On a moving tool head, a camera looks straight down through a ring light. Each needs a small support from the head's vertical plate, and I want one design for both.

The optical axis is 52 mm in front of the plate. Two M3 screws come through the plate from behind, 18 mm apart and level, centred on the axis. The camera stands on its shelf with its 29 mm lens barrel pointing down through it. The light hangs under the other shelf, has a 34 mm opening and is 70 mm across. The shelf shouldn't show outside it. Both units have four M3 threads on a 36 mm square.

The camera weighs 170 g, and the head can stop at 53 m/s². That makes 80 pieces a year.

Stopping the camera takes 0.17 × 53 = 9 N. At 52 mm that is about 470 N mm, or 2.6 MPa even if it bends a 30 by 6 mm arm the thin way. Strength isn't the issue; the fixing is.

The screws come from behind, so their M3 threads go into the shelf's rear edge. A 6 mm plate leaves 1.5 mm on each side of the thread. That allows a flat part without a bend, laser cut from 6061, then drilled and tapped.

The front is a 64 mm disc, which stays inside the 70 mm light and still leaves nearly 5 mm outside the unit's screw holes. Its 32 mm opening passes the 29 mm lens. Radii of 7 mm blend the arm into the disc. The hole pattern is symmetrical, so the same piece works with a unit above or below it.

The part in CadQuery (millimetres):

```python
"""Camera shelf. One carries the camera and one the ring light, on the same axis."""

import cadquery as cq

PITCH = {3: 0.5, 4: 0.7, 5: 0.8, 6: 1, 8: 1.25, 10: 1.5, 16: 2}
CORE = {3: 2.5, 4: 3.3, 5: 4.2, 6: 5, 8: 6.8, 10: 8.5, 16: 14}
CLEAR = {3: 3.4, 4: 4.5, 5: 5.5, 6: 6.6, 8: 9, 10: 11, 16: 17.5}
HEAD_PLATE_Y = 52
RING_D = 70
SHELF_T = 6
SHELF_HOLES = 36
SHELF_SCREWS = 18


def tapped(body, plane, points, d, depth):
    """Blind thread, drilled three pitches deeper."""
    return (
        body.copyWorkplane(plane)
        .pushPoints(points)
        .cboreHole(CORE[d], d, depth, depth + 3 * PITCH[d])
    )


tongue = cq.Workplane("XY").box(30, HEAD_PLATE_Y, SHELF_T, centered=(True, False, False))

shelf = (
    cq.Workplane("XY")
    .circle(RING_D / 2 - 3)
    .extrude(SHELF_T)
    .union(tongue)
    .edges("|Z")
    .edges(cq.selectors.BoxSelector((-16, 1, -1), (16, HEAD_PLATE_Y - 1, SHELF_T + 1)))
    .fillet(7)
)
shelf = (
    shelf.copyWorkplane(cq.Workplane("XY", origin=(0, 0, SHELF_T)))
    .pushPoints([(0, 0)])
    .hole(32)
    .rarray(SHELF_HOLES, SHELF_HOLES, 2, 2)
    .hole(CLEAR[3])
)
shelf = tapped(
    shelf,
    cq.Workplane("ZX", origin=(0, HEAD_PLATE_Y, SHELF_T / 2)),
    [(0, -SHELF_SCREWS / 2), (0, SHELF_SCREWS / 2)],
    3,
    9,
)

result = shelf
```
